- Closes the end of a hollow suction bar on a palletizing gripper.
- Datum: the bar's end face and the middle of its section. The bar is 110 x 56 mm, with M5 threads at (±47, ±20).
- A rubber sheet, 107.4 x 53.4 x 1 mm, seals the joint.
- The foam pad under the bar runs on for 18 mm past its end and needs a backing flush with the bar's underside.
- Inside: 0.06 MPa below the room's pressure, and short puffs of air to release the load.
- It is the first thing to hit a pallet or a post, so it must be easy to see and to replace.
- 1,200 a year.

The cap is also the gripper's bumper, so it is a solid block of 6061-T6, milled from flat bar; a thin cover would bend and leak at the first knock. It has the bar's outline, 110 x 56 mm, and is 18 mm thick, which backs the foam right to its end.

Suction pulls the cap on, so four M5 screws are ample. Their heads sink 5.5 mm, out of the way of knocks, with 11.7 mm of metal under them.

The inner face has a seat for the rubber, 108 x 54 mm and 0.8 mm deep. Tightening squeezes the sheet by 0.2 mm until the 1 mm rim meets the bar. The seal can't be crushed, and the cap sits square.

Red paint makes the ends visible. The outer face also has a shallow recess, 70 x 22 mm.

The model, in build123d:

```python
"""End cap."""

from build123d import *

def corners(x, y):
    return [(x, y), (-x, y), (-x, -y), (x, -y)]


LEAD_IN = 1
CLEAR = {3: 3.4, 4: 4.5, 5: 5.5, 6: 6.6, 8: 9, 10: 11, 12: 13.5, 16: 17.5, 20: 22}  # ISO 273
SINK = {5: 10, 6: 11, 8: 15, 10: 18, 12: 20, 16: 26}  # counterbores
BAR_W = 110
BAR_H = 56
BAR_PORTS = corners(47, 20)
END_CAP_T, END_CAP_RECESS = 18, (70, 22, 1.5)
GASKET_SEAT = (BAR_W - 2, BAR_H - 2, 0.8)


def turned(outline):
    """A solid of revolution about z from corners (diameter, z)."""
    return Solid.revolve(Face(Wire.make_polygon([(d / 2, 0, z) for d, z in outline])), 360, Axis.Z)


def cut(tool, *points):
    """Takes the tool's shape out of the piece in hand, at each point of the places in force."""
    with Locations(*(points or [(0, 0)])):
        add(tool, mode=Mode.SUBTRACT)


def bore(*steps, lead=LEAD_IN, far_lead=0):
    """A bore of steps (diameter, depth) under a face, with a lead-in."""
    outline, top = [(0, 0), (steps[0][0] + 2 * lead, 0)], lead
    for d, depth in steps:
        outline += [(d, -top), (d, -depth)]
        top = depth
    if far_lead:
        outline[-1:] = [(d, far_lead - depth), (d + 2 * far_lead, -depth)]
    return turned(list(dict.fromkeys(outline)) + [(0, -top)])


def counterbored(size, depth):
    return bore((SINK[size], size + 0.5), (CLEAR[size], depth), lead=0)


def make_plate(w, h, t, r, *holes):
    """A flat plate with round corners and holes (diameter, places)."""
    with BuildPart() as plate:
        with BuildSketch():
            RectangleRounded(w, h, r) if r else Rectangle(w, h)
            for d, places in holes:
                with Locations(*places):
                    Circle(d / 2, mode=Mode.SUBTRACT)
        extrude(amount=t)
    return plate.part


with BuildPart() as cap:
    add(make_plate(BAR_W, BAR_H, END_CAP_T, 3))
    with BuildSketch(Plane.XY.offset(END_CAP_T)):
        RectangleRounded(*END_CAP_RECESS[:2], 6)
    extrude(amount=-END_CAP_RECESS[2], mode=Mode.SUBTRACT)
    cut(make_plate(*GASKET_SEAT, 3))
    with Locations((0, 0, END_CAP_T)):
        cut(counterbored(5, END_CAP_T), *BAR_PORTS)

result = cap.part
```
